Each bumper rod of a driverless cart trips a microswitch that hangs under a 2 mm steel bracket. This piece lies on top of the bracket and takes the switch's screws.

- Two M3 x 30 screws come up from below. They pass the switch (10.3 mm), spacers (10 mm) and the bracket, so 7.7 mm are left.
- The switch's holes lie 22.2 mm apart one way and 10.3 mm the other, on a diagonal.
- The bracket has slots, 3.4 mm wide and parallel to the wall named below, in which the switch is shifted by 1 mm either way to set its trip point. The piece must follow, and clamp at any setting.
- No spanner reaches the top once the cart's shell is closed.
- A wall stands 21 mm from the piece's middle; the line of the holes lies 25 degrees off square to it.
- The load is the switch's own few newtons, with vibration. 800 a year.

Two loose nuts would turn and could not be held, so one bar takes both screws: each thread keeps the other from turning. The holes are 24.5 mm apart, the diagonal of 22.2 and 10.3 mm.

I saw the piece from 8 x 5 mm flat steel bar, 34 mm long, and tap it through. Sawing and tapping suit 800 small pieces with no tooling. The 5 mm give M3 ten turns of thread, and the screws still come out by 2.7 mm, so every turn is used.

A width of 8 mm still covers the slots, by about half a millimetre, when the switch is set to either end. Beyond each hole about 3 mm of bar remain. Turned by 25 degrees, the bar reaches 17 mm toward the wall and keeps 4 mm of air. Zinc plating protects it.

CAD program (CadQuery, mm):

```python
"""Switch nut plate."""

import math
import cadquery as cq

SWITCH_HX = 22.2
SWITCH_HY = 10.3
NUT_PLATE = (34, 8, 5)


def grid(dx, dy, x=0, y=0):
    """Corners of a rectangle about (x, y); a pair if one size is 0."""
    return [(x + a, y + b) for a in sorted({-dx / 2, dx / 2}) for b in sorted({-dy / 2, dy / 2})]


NUT_PLATE_HOLES = grid(math.hypot(SWITCH_HX, SWITCH_HY), 0)

plate = (
    cq.Workplane("XY")
    .box(*NUT_PLATE, centered=(True, True, False))
    .faces(">Z")
    .workplane(origin=(0, 0, 0))
    .pushPoints(NUT_PLATE_HOLES)
    .hole(3)
)

result = plate
```
